One part carries a robot's knife-arm drive up and down. Datum: crankshaft axis; x rearward, y up, in mm.

Inner side:
- Guide blocks 35 wide, 120 high, centred at (−60, −110) and (100, −110), each with four M6 at (±10, ±45). The front block has 6 mm pins 30 above and below centre.
- Bearing housing at the datum: 70 across, four M5 on 60; its 47 mm bearing stands 4 proud.
- Motor: shaft (14.6, −68.5), 40 mm pilot, four M8 on a 120 circle centred 20 lower.

Outer side:
- Arm post at (80, 0): 50 across, 14 mm spigot, four M8 on 33, a 6 mm pin 19 forward.
- Module 2 gears, 49 and 21 teeth, on crankshaft and motor; guard radius 54 round the datum.
- Cover: M4 at (−15, −160), (72, −160), (52, 31).
- An M8 × 1 switch at (43, 0), screwed into the part, with one lock nut on the inner side.

On each circle the four screws lie at 45° to the axes.

A push twists the post by 46 N m about the vertical. The arm must sit true unadjusted. 200 a year.

Everything bolts to one plane, so a flat plate will do: 6 mm S235, laser-cut and zinc plated. Over a width of about 160 mm the 46 N m twist gives 3 × 46,000 / (160 × 6²) = 24 MPa.

Accuracy sits in a few holes. The 47.05 mm bearing seat and the 40.05 mm motor pilot set the gears' 70 mm centre distance, so they are bored in one set-up. The post's 14 mm spigot hole and the three 6.03 mm pin holes are drilled and reamed through a jig's bushes, to a position tolerance of 0.05 mm; they set the arm true to the guide without adjustment. All other screws pass through clearance holes, which leaves the rear block free to find its own place. The switch's hole, drawn at 8 mm, is tapped M8 × 1.

The outline covers both guide blocks and swells to a 54 mm radius round the crankshaft, to back the gear guard. A 56 by 46 mm window lies below the motor's shaft.

The model, in CadQuery:

```python
"""Carriage plate."""

from math import cos, radians, sin
import cadquery as cq

SIDES, MIDDLE = (-1, 1), [(0, 0)]
CLEAR = {3: 3.4, 4: 4.5, 5: 5.5, 6: 6.6, 8: 9, 10: 11}  # ISO 273 clearance holes
DOWEL_D = 6
DOWEL_FREE = 0.03
TORSO_Y = 100
ROD_SPAN = 160
BLOCK_W = 35
BLOCK_L = 120
BLOCK_DROP = 110
BLOCK_SCREWS, BLOCK_DOWELS = [(y, z) for y in (-10, 10) for z in (-45, 45)], [(0, -30), (0, 30)]
SENSOR_D = 8
B6204 = (20, 47, 14, 28.6)
CARTRIDGE_D = 70
CARTRIDGE_PCD = 60
CRANK_Y = 80
PLATE_T = 6
MODULE = 2
PINION_TEETH = 21
WHEEL_TEETH = 49
MESH_ANGLE = -78
MOTOR_PCD = 120
MOTOR_OFFSET = 20
MOTOR_PILOT_D = 40
STROKE_SENSOR_R = 43
GUARD_ROOM = 3
COVER_SCREWS = [(-15, -160), (72, -160), (52, 31)]
SHOULDER_BACK = 80
SHOULDER_PCD = 33
SPIGOT_D = 14
SHOULDER_DOWEL_R = 19


def polar(radius, angle, about=(0, 0)):
    return about[0] + radius * cos(radians(angle)), about[1] + radius * sin(radians(angle))


def ring(diameter, count, start=45, about=(0, 0)):
    return [polar(diameter / 2, start + 360 * k / count, about) for k in range(count)]


PINION_AT = polar(MODULE * (PINION_TEETH + WHEEL_TEETH) / 2, MESH_ANGLE)
GUARD = [(*centre, MODULE * (teeth / 2 + 1) + GUARD_ROOM) for centre, teeth in (((0, 0), WHEEL_TEETH), (PINION_AT, PINION_TEETH))]
MOTOR_AT = (PINION_AT[0], PINION_AT[1] - MOTOR_OFFSET)
BLOCK_AT = [(TORSO_Y + s * ROD_SPAN / 2 - CRANK_Y, -BLOCK_DROP) for s in SIDES]


def moved(points, by):
    return [(x + by[0], y + by[1]) for x, y in points]


MOTOR_BOLTS = ring(MOTOR_PCD, 4, about=MOTOR_AT)
BLOCK_BOLTS = [point for block in BLOCK_AT for point in moved(BLOCK_SCREWS, block)]
CARTRIDGE_BOLTS = ring(CARTRIDGE_PCD, 4)
SHOULDER_BOLTS = ring(SHOULDER_PCD, 4)
PLATE_DOWELS = [(SHOULDER_BACK - SHOULDER_DOWEL_R, 0), *moved(BLOCK_DOWELS, BLOCK_AT[0])]

left, right = BLOCK_AT[0][0] - BLOCK_W / 2, BLOCK_AT[1][0] + BLOCK_W / 2
low, shoulder = -BLOCK_DROP - BLOCK_L / 2, CARTRIDGE_D / 2 + 5

window = (
    cq.Workplane("XY", origin=(MOTOR_AT[0], MOTOR_AT[1] - 34, 0))
    .rect(56, 46)
    .extrude(-PLATE_T)
    .edges("|Z")
    .fillet(10)
)

plate = (
    cq.Workplane("XY")
    .polyline([(left, low), (right, low), (right, shoulder), (-shoulder, shoulder), (-shoulder, -20), (left, -50)])
    .close()
    .extrude(-PLATE_T)
    .edges("|Z")
    .edges(">Y")
    .fillet(32)
    .union(cq.Workplane("XY").circle(GUARD[0][2]).extrude(-PLATE_T))
    .cut(window)
)

for places, diameter in (
    (MIDDLE, B6204[1] + 0.05),
    ([PINION_AT], MOTOR_PILOT_D + 0.05),
    ([(SHOULDER_BACK, 0)], SPIGOT_D),
    (PLATE_DOWELS, DOWEL_D + DOWEL_FREE),
    (MOTOR_BOLTS + moved(SHOULDER_BOLTS, (SHOULDER_BACK, 0)), CLEAR[8]),
    (BLOCK_BOLTS, CLEAR[6]),
    (CARTRIDGE_BOLTS, CLEAR[5]),
    (COVER_SCREWS, CLEAR[4]),
    ([(STROKE_SENSOR_R, 0)], SENSOR_D),
):
    plate = plate.pushPoints(places).hole(diameter)

result = plate
```
